A die cart rolls on rockers with two load wheels each, and this piece hangs from a bogie's top plate to hold one end of the rocker's 25 mm pin. From the pin's axis, the top plate (262 mm long) is 125 mm up and the floor 51 mm down; the rocker swings 0.5 mm beside this piece and carries two axle keepers in its plane, each 50 mm wide, centred 72 mm fore and aft, reaching 36 mm above the axis with 3 mm corners, and they must strike this piece at 4 degrees of swing either way. The pin's own keeper, with two M8 screws at 13 mm either side and 24 mm up, sits on the outer face; the pin pushes up with 8 kN on dusty indoor concrete, and 80 pieces are needed a year.

The keepers decide the outline. At 4 degrees a keeper's outer corner has risen from 36 to 42.5 mm above the pin, so I put a level shoulder at 42.5 mm on each side and the piece becomes its own swing stop. Below the shoulders only a 72 mm tongue goes down, which leaves 11 mm to each keeper's inner edge. It ends 28 mm under the pin, 23 mm off the floor.

The upper part is 200 mm wide, enough to cover both keepers and to give a long weld to the top plate. I laser-cut it from 12 mm S355. Across the two keeper threads the tongue keeps (72 − 16) × 12 = 672 mm², so 8 kN gives 12 MPa; the pin presses on its bore with 27 MPa. The 25 mm bore is reamed after welding, in line with the opposite one, because welding would pull two finished bores apart.

The part in build123d (millimetres):

```python
"""Bogie cheek."""

import math
from build123d import *

LEG_Z = (25, 200)
LEG_LID = 12
LEG_ROOF = LEG_Z[1] - LEG_LID
BOGIE_T = 12
CHEEK_W = 200
CHEEK_TONGUE = (72, 28)
ROCKER_SWING = 4
LOAD_WHEEL_D = 102
AXLE_X = (-72, 72)
BEARING_BORE = 25
KEEPER_W = 50
KEEPER_TOP = 36
KEEPER_R = 3
KEEPER_SCREWS = [(-13, 24), (13, 24)]
LEAD_IN = 0.5


def size(span):
    return span[1] - span[0]


def both(width):
    return -width / 2, width / 2


def swing(point, pivot, angle):
    """A point (x, z) turned about a pivot along y; a positive angle lowers what lies ahead of the pivot."""
    cos, sin, dx, dz = math.cos(math.radians(angle)), math.sin(math.radians(angle)), point[0] - pivot[0], point[1] - pivot[1]
    return pivot[0] + dx * cos + dz * sin, pivot[1] - dx * sin + dz * cos


def outline(*corners, mode=Mode.ADD):
    """A polygon; a third number rounds that corner."""
    face = Face(Wire.make_polygon([c[:2] for c in corners]))
    for u, v, radius in (c for c in corners if len(c) > 2):
        face = face.fillet_2d(radius, [face.vertices().sort_by_distance((u, v, 0))[0]])
    add(face, mode=mode)


def holes(diameter, points):
    with Locations(*points):
        Circle(diameter / 2, mode=Mode.SUBTRACT)


def point_on(axis, along, u, v):
    return {"x": (along, u, v), "y": (u, along, v), "z": (u, v, along)}[axis]


def entries(axis, start, end, points):
    way = point_on(axis, math.copysign(1, end - start), 0, 0)
    return Locations(*[Plane(point_on(axis, start, u, v), z_dir=way).location for u, v in points])


ON_BASE = (Align.CENTER, Align.CENTER, Align.MIN)


def boss(axis, diameter, span, points=((0, 0),), mode=Mode.ADD):
    with entries(axis, *span, points):
        Cylinder(diameter / 2, abs(size(span)), align=ON_BASE, mode=mode)


def bore(axis, diameter, span, points=((0, 0),)):
    boss(axis, diameter, span, points, Mode.SUBTRACT)


def seat(axis, diameter, span, points=((0, 0),), blind=False):
    """A reamed or bored hole with a lead-in at each open end."""
    bore(axis, diameter, span, points)
    for start, end in [span] if blind else [span, span[::-1]]:
        with entries(axis, start, end, points):
            Cone(diameter / 2 + LEAD_IN, diameter / 2 - LEAD_IN, 2 * LEAD_IN, align=ON_BASE, mode=Mode.SUBTRACT)


CHEEK_SHOULDER = round(swing((AXLE_X[1] + KEEPER_W / 2 - KEEPER_R, KEEPER_TOP - KEEPER_R), (0, 0), -ROCKER_SWING)[1] + KEEPER_R, 1)

top, tongue = LEG_ROOF - BOGIE_T - LOAD_WHEEL_D / 2, CHEEK_TONGUE[0] / 2
half = [(tongue, -CHEEK_TONGUE[1], 24), (tongue, CHEEK_SHOULDER, 5), (CHEEK_W / 2, CHEEK_SHOULDER, 2), (CHEEK_W / 2, top)]
with BuildPart() as cheek:
    with BuildSketch(Plane.XZ):
        outline(*half, *[(-c[0], *c[1:]) for c in reversed(half)])
        holes(8, KEEPER_SCREWS)
    extrude(amount=BOGIE_T / 2, both=True)
    seat("y", BEARING_BORE, both(BOGIE_T))

result = cheek.part
```
